Moving plate of a camera head's vertical focus slide, 60 a year. Sizes in mm: x from the midline, z up from the light dome's roof, with the slide down.

In front:
- Four guide blocks, 27 wide, at x ±55, z 22 and 83; M3 threads on 20 × 15.
- Nut block: M4 threads at x ±22, z 118. Its body, 28 wide, passes through the plate from z 110 to 126, and the ball nut's flange and screw heads under it from z 103.
- Stop dog: M3 screws at x ±7.5, z 54.

Behind:
- Side plates at x ±32: M4 threads at z 11, 55, 95, 135. The left one has 3 mm dowels at z 22, 115.
- Lens saddle, x ±30: M4 threads at z 148, 165; dowels at z 156.5.
- Spring posts: M3, x ±46.5, z 22.

Fixed above are an 8 mm screw, its end at z 93.7, a bracket, 42 wide, its underside at z 188, and two more spring posts, 5 thick, which cross the plate's plane at x ±46.5, z 176. The plate must clear them all over 32 of upward travel.

Loads: 35 N weight, 400 N drive force.

One flat plate can join everything, because all its neighbours bear on its two faces. I mill it from 8 mm thick 6061, 138 wide, which just covers the guide blocks.

The fixed screw and bracket lie in the plate's own plane, so a stepped slot opens upward. It is 14 wide round the screw, 35 round the nut block and 48 round the bracket, which leaves 3 to 3.5 mm at each side. Its floors at z 59, 98 and 153 stay clear at the top of the travel, the screw's end by 2.7 mm.

What remains beside the slot are two prongs, 17 wide at the top, up to z 171. They carry the saddle's legs, and pass the fixed spring posts at 3 mm.

Screws to the guide blocks enter from behind, and those to side plates and saddle from the front, all in counterbores. Dowel holes are reamed to 2.98 for a press fit. The right side plate has none, so it can settle in its screw holes.

The part in CadQuery (millimetres):

```python
"""Carriage."""

import cadquery as cq

CLEAR = {2: 2.4, 2.5: 2.9, 3: 3.4, 4: 4.5}


def grid(xs, zs):
    """All points with these coordinates."""
    return [(x, z) for x in xs for z in zs]


def both(v, about=0):
    return [about - v, about + v]


def mirrored(half):
    """The corners of a right half, and those of the left half after them."""
    return half + [(-x, z) for x, z in reversed(half)]


def upright(*corners):
    """Picks the edges through the thickness at these corners, on both sides."""
    return lambda e: any(abs(abs(e.Center().x) - x) < 0.01 and abs(e.Center().z - z) < 0.01 for x, z in corners)


RAIL_X = 55
BLOCK_ZS, BLOCK_HOLE_X, BLOCK_HOLE_Z = (84, 145), 10, 7.5
SPRING_X = 46.5
SPRING_FOOT = 84
DOG_Z = 116
DOG_SCREW_X = 7.5
NUT_Z = 172
DOME_H = 62
CARRIAGE_T, CARRIAGE_W, CARRIAGE_FOOT, CARRIAGE_H, CARRIAGE_CORNER = 8, 138, 4, 101, 5
PRONG_X, PRONG_H = 41, 171
SLOTS = ((7, 59), (17.5, 98), (24, 153))  # half width and floor: for the screw, the nut block and the motor bracket
NUT_BLOCK_H = 16
WING_SCREW_X = 22
SPLITTER_W = 56
CHEEK_T = 8
CHEEK_SCREW_ZS = (11, 55, 95, 135)
CHEEK_DOWEL_ZS = (22, 115)
CHEEK_X = (SPLITTER_W + CHEEK_T) / 2
DOWEL_PRESS = 2.98
SADDLE_Z = 205
LEG_X = 30
LEG_H = 27
LEG_SCREW_ZS = (5, 22)
RISER_H = SADDLE_Z - DOME_H
BLOCK_HOLES = [(z - DOME_H, x) for rail in both(RAIL_X) for block in BLOCK_ZS for x in both(BLOCK_HOLE_X, rail) for z in both(BLOCK_HOLE_Z, block)]
WING_HOLES = grid(both(WING_SCREW_X), [NUT_Z + NUT_BLOCK_H / 2 - DOME_H])
CHEEK_HOLES = grid(both(CHEEK_X), CHEEK_SCREW_ZS)
LEG_HOLES = grid(both(LEG_X), [RISER_H + z for z in LEG_SCREW_ZS])
CARRIAGE_DOWELS = grid([-CHEEK_X], CHEEK_DOWEL_ZS) + grid(both(LEG_X), [RISER_H + LEG_H / 2])
DOG_TAPS = grid(both(DOG_SCREW_X), [DOG_Z - DOME_H])
CARRIAGE_POST_TAPS = grid(both(SPRING_X), [SPRING_FOOT - DOME_H])

(screw, screw_z), (nut, nut_z), (tower, tower_z) = SLOTS
front = cq.Workplane("XZ")
back = cq.Workplane("ZX", origin=(0, CARRIAGE_T, 0))

carriage = (
    cq.Workplane("XZ")
    .polyline(mirrored([
        (CARRIAGE_W / 2, CARRIAGE_FOOT), (CARRIAGE_W / 2, CARRIAGE_H), (PRONG_X, CARRIAGE_H), (PRONG_X, PRONG_H), (tower, PRONG_H),
        (tower, tower_z), (nut, tower_z), (nut, nut_z), (screw, nut_z), (screw, screw_z)]))
    .close()
    .extrude(-CARRIAGE_T)
)
carriage = (
    carriage.edges("|Y")
    .filter(upright((CARRIAGE_W / 2, CARRIAGE_FOOT), (CARRIAGE_W / 2, CARRIAGE_H), (PRONG_X, PRONG_H)))
    .fillet(2)
)
carriage = (
    carriage.edges("|Y")
    .filter(upright((PRONG_X, CARRIAGE_H), *SLOTS))
    .fillet(CARRIAGE_CORNER)
)
carriage = (
    carriage
    .copyWorkplane(back).pushPoints(BLOCK_HOLES).cboreHole(CLEAR[3], 6, 3)
    .copyWorkplane(front).pushPoints(WING_HOLES).hole(CLEAR[4])
    .copyWorkplane(front).pushPoints(CHEEK_HOLES + LEG_HOLES).cboreHole(CLEAR[4], 7.5, 4.2)
    .copyWorkplane(front).pushPoints(CARRIAGE_DOWELS).hole(DOWEL_PRESS)
    .copyWorkplane(front).pushPoints(DOG_TAPS + CARRIAGE_POST_TAPS).hole(3)
)

result = carriage
```
